This plate closes the near end of a linear axis and anchors its cover band, a strip 170 × 1 that pulls inward with 950 N. Heights count from the underside of the 210 wide base, and widths from its middle. The base's end face offers six M5 threads at 35 pitch, 7.5 up, and two 4 mm dowels at ±97, 19 up, standing out 6; its floor is 18 high in the middle and 27 at the rails, and T-slots in both sides, 7 up, 5.9 high and 5.7 deep inside, must stay open for 5.5 mm square nuts. The band's underside lies 86.1 up, pressed down by a strip with M4 screws at 0, ±53 and ±96, all 7.5 outside the base's end; a payload plate passes 95 up. Dry hall, 200 a year.

The band pulls at the top and the screws hold at the foot, so the plate works as a short cantilever. At the middle floor, 18 up, the moment is 950 × 68.6 = 65 N·m. Beside the recess 110 mm of full thickness remains, and at 15 thick that gives 65,000/4,125 = 16 MPa. Aluminium 6061-T6, milled from 20 mm plate and anodised, has ample margin.

The plate is 210 × 87. Its top has a seat 171 wide and only 0.9 deep for the 1 mm band, so the strip squeezes the band before it touches the plate. Five M4 threads go down into the 15 mm edge.

The M5 heads are sunk 5, flush with the face. One dowel hole is 4.05 and locates; the other is 4.4 and takes the pitch error. Notches 6.5 high and deep continue the T-slots, so nuts slide in with the plate mounted. The outer face also has a recess 100 × 40, 12 deep, with an M4 thread either side.

The model, in FreeCAD:

```python
"""End plate."""

import FreeCAD as App
import Part
from FreeCAD import Vector
import math

PITCH = {2: 0.4, 3: 0.5, 4: 0.7, 5: 0.8, 6: 1.0, 8: 1.25}
CLEAR = {2: 2.4, 3: 3.4, 4: 4.5, 5: 5.5, 6: 6.6}
COUNTERBORE = {3: 6, 5: 9.5}
DRILL_POINT = 118
LEAD_IN, REAM_STOCK, REAM_CLEAR = 0.3, 0.2, 0.5
DOWEL_SLIP = 4.05
DOWEL_FREE = 4.4
WIDTH = 210
SIDE = WIDTH / 2
T_SLOT_Z = 7
END_T, END_H = 15, 87
END_SCREW_PITCH, END_SCREW_COUNT, END_SCREW_Z, END_SCREW_SUNK = 35, 6, 7.5, 5
END_DOWEL_X, END_DOWEL_Z, END_DOWEL_DEEP = 97, 19, 7
RECESS_W, RECESS_H, RECESS_Z, RECESS_R, RECESS_DEEP = 100, 40, 39, 4.5, 12
NOTCH = 6.5  # lets the nuts into the T-slots
END_HOLE_X = 60  # M4 beside the recess; they stay empty on this plate
COVER_T = 1
COVER_SEAT_W, COVER_Z = 171, 86.1  # the seat is 0.1 shallower than the band, so that the strip squeezes it
CLAMP_SCREW = 4
CLAMP_SCREW_X = (-96, -53, 0, 53, 96)
CLAMP_TAP = 11
BOTH = (-1, 1)

# Drilling directions, into the material
FROM_OUTSIDE = Vector(0, 1, 0)
FROM_INSIDE = Vector(0, -1, 0)
FROM_TOP = Vector(0, 0, -1)


def row(pitch, count):
    """Evenly spaced places about zero."""
    return [(k - (count - 1) / 2) * pitch for k in range(count)]


END_SCREW_X = row(END_SCREW_PITCH, END_SCREW_COUNT)


def point_length(d):
    return d / 2 / math.tan(math.radians(DRILL_POINT / 2))


def tap_drill_depth(size, depth):
    return depth + 3 * PITCH[size]


def ream_drill(d):
    return round(d) - REAM_STOCK


def bore(p, way, d, depth):
    return [Part.makeCylinder(d / 2, depth, p, way)]


def drilled(p, way, d, depth):
    point = Part.makeCone(d / 2, 0, point_length(d), p + way * depth, way)
    return bore(p, way, d, depth) + [point]


def tapped(p, way, size, depth):
    return (drilled(p, way, size - PITCH[size], tap_drill_depth(size, depth))
            + bore(p, way, size, depth))


def lead_in(p, way, d):
    return [Part.makeCone(d / 2 + LEAD_IN, d / 2, LEAD_IN, p, way)]


def reamed(p, way, d, depth):
    return (drilled(p, way, ream_drill(d), depth + REAM_CLEAR)
            + bore(p, way, d, depth)
            + lead_in(p, way, d))


def notch(x):
    """Slot with round ends, 2 * NOTCH long, through the plate."""
    r = NOTCH / 2
    left, right = x - NOTCH + r, x + NOTCH - r
    low, high = T_SLOT_Z - r, T_SLOT_Z + r
    a, b = Vector(left, 0, low), Vector(right, 0, low)
    c, d = Vector(right, 0, high), Vector(left, 0, high)
    wire = Part.Wire([
        Part.LineSegment(a, b).toShape(),
        Part.Arc(b, Vector(right + r, 0, T_SLOT_Z), c).toShape(),
        Part.LineSegment(c, d).toShape(),
        Part.Arc(d, Vector(left - r, 0, T_SLOT_Z), a).toShape(),
    ])
    return Part.Face(wire).extrude(Vector(0, -END_T, 0))


def end_blank(height, top_screws):
    """The plate before its band seat is cut. The inner face lies at y = 0, the recess looks to -y."""
    plate = Part.makeBox(WIDTH, END_T, height, Vector(-SIDE, -END_T, 0))
    tools = [notch(s * SIDE) for s in BOTH]

    recess = Part.makeBox(RECESS_W, RECESS_DEEP, RECESS_H,
                          Vector(-RECESS_W / 2, -END_T, RECESS_Z - RECESS_H / 2))
    corners = [e for e in recess.Edges if e.BoundBox.YLength > RECESS_DEEP / 2]
    tools.append(recess.makeFillet(RECESS_R, corners))

    for x in END_SCREW_X:
        p = Vector(x, -END_T, END_SCREW_Z)
        tools += bore(p, FROM_OUTSIDE, CLEAR[5], END_T)
        tools += bore(p, FROM_OUTSIDE, COUNTERBORE[5], END_SCREW_SUNK)
    for s in BOTH:
        tools += bore(Vector(s * END_HOLE_X, -END_T, RECESS_Z), FROM_OUTSIDE, 4, END_T)

    tools += reamed(Vector(-END_DOWEL_X, 0, END_DOWEL_Z), FROM_INSIDE, DOWEL_SLIP, END_DOWEL_DEEP)
    p = Vector(END_DOWEL_X, 0, END_DOWEL_Z)
    tools += drilled(p, FROM_INSIDE, DOWEL_FREE, END_DOWEL_DEEP)
    tools += lead_in(p, FROM_INSIDE, DOWEL_FREE)

    for x in top_screws:
        tools += tapped(Vector(x, -END_T / 2, height), FROM_TOP, CLAMP_SCREW, CLAMP_TAP)

    for tool in tools:
        plate = plate.cut(tool)
    return plate


plate = end_blank(END_H, CLAMP_SCREW_X)
seat = Part.makeBox(COVER_SEAT_W, END_T, COVER_T, Vector(-COVER_SEAT_W / 2, -END_T, COVER_Z))

result = plate.cut(seat).removeSplitter()
Part.show(result)
```
